- A lift crank swings on an M12 bolt that passes sideways through a frame rail. This part lets the bolt be tightened hard without harming the rail.
- Rail: square steel tube 50 x 50 mm, 3 mm wall, weldable. An 18 mm hole goes through both side walls, on the tube's centreline.
- Against the outer wall sits a bronze flange of 26 mm diameter, against the inner wall a washer of 24 mm. Both need a flat face.
- Tightening torque is 50 N m, about 21 kN of clamping force.
- The crank adds about 3 kN across the bolt, 17 mm outside the rail.
- Needed: 1,600 a year, four per mower.

Twenty-one kilonewtons would draw the rail's 3 mm walls together, so a solid path must run from face to face. A plain sleeve does it: 50 mm long like the rail, 17.9 mm outside to slip into the 18 mm holes, and 13 mm inside to clear the M12 bolt.

Its section is 119 mm², so the clamping force gives 176 MPa. The crank's 3 kN, 17 mm outside the rail, adds a bending moment of 51 N m. If the sleeve takes that alone, its section modulus of 406 mm³ makes it 126 MPa more, 302 MPa in all at the edge of the outer end. S235 yields at 225 MPa in bar of this size, so a sleeve of it could give there and the bolt lose some of its clamping force. The sleeve is therefore made of S355, which yields at 345 MPa in the same bar and also welds to the rail without preheating.

It is turned, drilled and parted off the bar. The 0.5 mm chamfer outside gives the weld a place to sit; once welded, the ends are ground flush, so that flange and washer lie flat on sleeve and rail together. The chamfer inside leads the bolt in.

The model, in build123d:

```python
"""Pivot sleeve, turned from S355 bar: S235 could yield at its outer end."""

from build123d import *

CLEAR = {3: 3.4, 4: 4.5, 5: 5.5, 6: 6.6, 8: 9, 10: 11, 12: 13, 16: 17}  # clearance holes, by thread
LEAD_IN = 0.5  # chamfer of bores and shaft ends
RUN_PLAY = 0.1  # comes off the sleeve's outside diameter, so that it slips into its holes
RAIL = 50
SLEEVE_HOLE = {8: 14, 12: 18}  # by bolt: a sleeve is welded in, so that the bolt doesn't crush the tube
LOW = (Align.CENTER, Align.CENTER, Align.MIN)
outside = SLEEVE_HOLE[12] - RUN_PLAY
bore = CLEAR[12]
length = RAIL
lead_in = LEAD_IN

with BuildPart() as part:
    Cylinder(outside / 2, length, align=LOW)
    Hole(bore / 2)
    if lead_in:
        chamfer(part.edges().filter_by(GeomType.CIRCLE), lead_in)

result = part.part
```
